Three nested frames lift a plastering head to 5.4 m, and each has one of these as its left side, 1,690 mm long. Heights are from its foot. In front it carries a size 25 rail, 23 mm wide, with M6 screws every 60 mm. Behind, it is screwed to two carriages, 48 mm wide and 40 mm high, at 66 and 324 mm, and to stop blocks at 15.5 and 374.5 mm. On the inner side two crossbars, 25 × 140 mm, meet it at 120 and 1,586 mm, leaning 2°; each end has four M8 screws at 36 mm pitch and two 6 mm dowels 72 mm apart. Both ends take a cap. The middle frame's upright also holds a hose bracket outside. The head's 295 N push bends the lowest upright with about 550 N m. It must be light, stiff toward the wall and proof against wet mortar; 300 are needed a year.

At 300 pieces, about 500 m a year, a die for a special section is worth having, and it puts metal where a stock tube has none. The core is 70 mm square with 10 mm walls, thick enough for M6 threads. Two fins, 10 mm thick, reach 36 mm back beside the carriages. They use space that is otherwise empty and raise the inertia from 1.5 to about 3.1 million mm⁴. At 550 N m the stress is about 12 MPa across the screw holes, so stiffness rules, not strength.

The fins stand 50 mm apart, which leaves 1 mm each side of a carriage, and still 0.92 mm under the thickest coat. Seats for rail and carriages are milled, since extrusions are not straight enough.

The screws to carriages and crossbars sit inside the hollow, so 10.8 and 14 mm holes in the opposite walls let heads and key through. At each bar the lower dowel has a round hole and the upper a slot 2 mm longer, so they do not fight. All three get the hose bracket's threads and stay interchangeable. Anodising alone does not protect the 6061: wet mortar, at a pH of 12 to 13, dissolves the oxide and then the metal. So after machining the upright gets an epoxy powder coat, 60 to 80 µm thick, over unsealed anodising, masked only in threads and dowel holes and where other parts bear. The hose bracket's place is coated too, and the bracket sits on the coat, since two of the three uprights would otherwise stay bare there. The coat does not reach the hollow, so plastic plugs close the twelve 10.8 mm and eight 14 mm holes once the screws behind them are tight, before the hose bracket and the next frame cover them. The plugs have no heads, because the rail passes 0.6 mm from the 10.8 mm holes and the bracket lies over two of the 14 mm ones. They are pressed in level with the rail's seat in front, and flush outside. Plastic M6 set screws close the four bracket threads on the two uprights that carry no hose bracket.

The part in CadQuery (millimetres):

```python
"""Left upright. Extrusion: blocks and dogs between the fins, a rail in front, crossbars on the inner side. The wide holes let a key reach the screws; headless plugs then close them.
Finish after machining: unsealed anodising, then epoxy powder, 60 to 80 microns; threads, dowel holes and bearing faces masked, but not the hose bracket's place."""

import math
import cadquery as cq

RAIL_W = 23
RAIL_PITCH = 60
BLOCK_L = 84
BLOCK_HOLES = 35
SEAT, SEAT_W = 1.5, 26  # milled seat; the rail lies against its left flank
MAST_Z0 = 66
MAST_LONG = 1690
FRAME = 70
FRAME_WALL = 10
FIN = (10, 36)
FRAME_STROKE = 1300
BAR_ZS = (186, 1652)
BAR_SCREWS = 36
BAR_DOWELS = 72
DOWEL = (6, 20)
DOWEL_SLOT = 2
BAR_TILT = 2  # each crossbar carries a sheave; the lifting ropes slope by 4.3 degrees between the two, and so meet each within 2.5 degrees
CAP_SCREWS = 40
CAP_SCREW_Y = 4
BUFFER_T = 8
DOG_T = 15
DOG_GAP = 1
ARM_SCREWS = [(y, z) for y in (-20, 20) for z in (1664, 1704)]
CLEAR = {3: 3.4, 4: 4.5, 5: 5.5, 6: 6.6, 8: 9, 10: 11, 12: 13.5, 16: 17.5}  # ISO 273 clearance holes


def square_of(a, b=None):
    return [(u * a / 2, v * (b or a) / 2) for u in (-1, 1) for v in (-1, 1)]


def row(count, pitch, middle=0):
    return [middle + (k - (count - 1) / 2) * pitch for k in range(count)]


def rail_holes(length, middle):
    return row(int((length - 16) // RAIL_PITCH) + 1, RAIL_PITCH, middle)


def dog_zs(stroke):
    """Heights of a stage's two dogs: the lower rests on its buffer, the upper is one stroke from the other buffer."""
    end = BUFFER_T + DOG_T / 2
    return (MAST_Z0 + end, MAST_Z0 + MAST_LONG - stroke - end)


def block_zs(stroke):
    """Its two blocks lie between them."""
    (low, high), step = dog_zs(stroke), DOG_T / 2 + DOG_GAP + BLOCK_L / 2
    return (low + step, high - step)


def stage_screws(stroke):
    """Places (x, z) of the screws for the blocks and for the dogs on one rail."""
    return [(u, z + v) for z in block_zs(stroke) for u, v in BLOCK_SCREWS], [(u, z) for z in dog_zs(stroke) for u in row(2, BLOCK_HOLES)]


def on_bar(z, offsets):
    """Places (y, z) along the end of the crossbar at this height."""
    tilt = math.radians(BAR_TILT)
    return [(v * math.sin(tilt), z + v * math.cos(tilt)) for v in offsets]


BLOCK_SCREWS = square_of(BLOCK_HOLES)
MAST_RAIL_ZS = rail_holes(MAST_LONG, MAST_LONG / 2)


def upright_section():
    """Outline of the extrusion, with the rail's seat in front."""
    half, (wide, long) = FRAME / 2, FIN
    return [
        (half - wide, -half),
        (half - wide, -half - long),
        (half, -half - long),
        (half, half + SEAT),
        (SEAT_W - RAIL_W / 2, half + SEAT),
        (SEAT_W - RAIL_W / 2, half),
        (-RAIL_W / 2, half),
        (-RAIL_W / 2, half + SEAT),
        (-half, half + SEAT),
        (-half, -half - long),
        (wide - half, -half - long),
        (wide - half, -half),
    ]


DOWEL_HOLES = [spot for z in BAR_ZS for spot in on_bar(z - MAST_Z0, [-BAR_DOWELS / 2])]
DOWEL_SLOTS = [spot for z in BAR_ZS for spot in on_bar(z - MAST_Z0, [BAR_DOWELS / 2])]

half, wall = FRAME / 2, FRAME_WALL
rear = [(x, z - MAST_Z0) for spots in stage_screws(FRAME_STROKE) for x, z in spots]
bars = [spot for z in BAR_ZS for spot in on_bar(z - MAST_Z0, row(4, BAR_SCREWS))]
clamp = [(y, z - MAST_Z0) for y, z in ARM_SCREWS]
caps = [(x, half - CAP_SCREW_Y) for x in row(2, CAP_SCREWS)]

front_face = cq.Workplane("XZ", origin=(0, half, 0))
front_stock = cq.Workplane("XZ", origin=(0, half + SEAT, 0))
rear_face = cq.Workplane("XZ", origin=(0, -half, 0))
inner_face = cq.Workplane("YZ", origin=(half, 0, 0))
outer_face = cq.Workplane("YZ", origin=(-half, 0, 0))
foot = cq.Workplane("XY")
top = cq.Workplane("XY", origin=(0, 0, MAST_LONG))

upright = (
    cq.Workplane("XY")
    .polyline(upright_section())
    .close()
    .extrude(MAST_LONG)
    .cut(cq.Workplane("XY").rect(FRAME - 2 * wall, FRAME - 2 * wall).extrude(MAST_LONG))
)

# rail, blocks and dogs
upright = (
    upright
    .copyWorkplane(front_face).pushPoints([(0, z) for z in MAST_RAIL_ZS]).circle(6 / 2).cutBlind(wall)
    .copyWorkplane(rear_face).pushPoints(rear).circle(CLEAR[6] / 2).cutBlind(-wall)
    .copyWorkplane(front_stock).pushPoints(rear).circle(10.8 / 2).cutBlind(wall + SEAT)
)

# crossbars
upright = (
    upright
    .copyWorkplane(inner_face).pushPoints(bars).circle(CLEAR[8] / 2).cutBlind(-wall)
    .copyWorkplane(inner_face).pushPoints(DOWEL_HOLES).circle(DOWEL[0] / 2).cutBlind(-wall)
    .copyWorkplane(inner_face).pushPoints(DOWEL_SLOTS)
    .slot2D(DOWEL_SLOT + DOWEL[0], DOWEL[0], 90 - BAR_TILT).cutBlind(-wall)
    .copyWorkplane(outer_face).pushPoints(bars).circle(14 / 2).cutBlind(wall)
)

# hose bracket and end caps
upright = (
    upright
    .copyWorkplane(outer_face).pushPoints(clamp).circle(6 / 2).cutBlind(wall)
    .copyWorkplane(foot).pushPoints(caps).circle(5 / 2).cutBlind(15)
    .copyWorkplane(top).pushPoints(caps).circle(5 / 2).cutBlind(-15)
)

result = upright
```
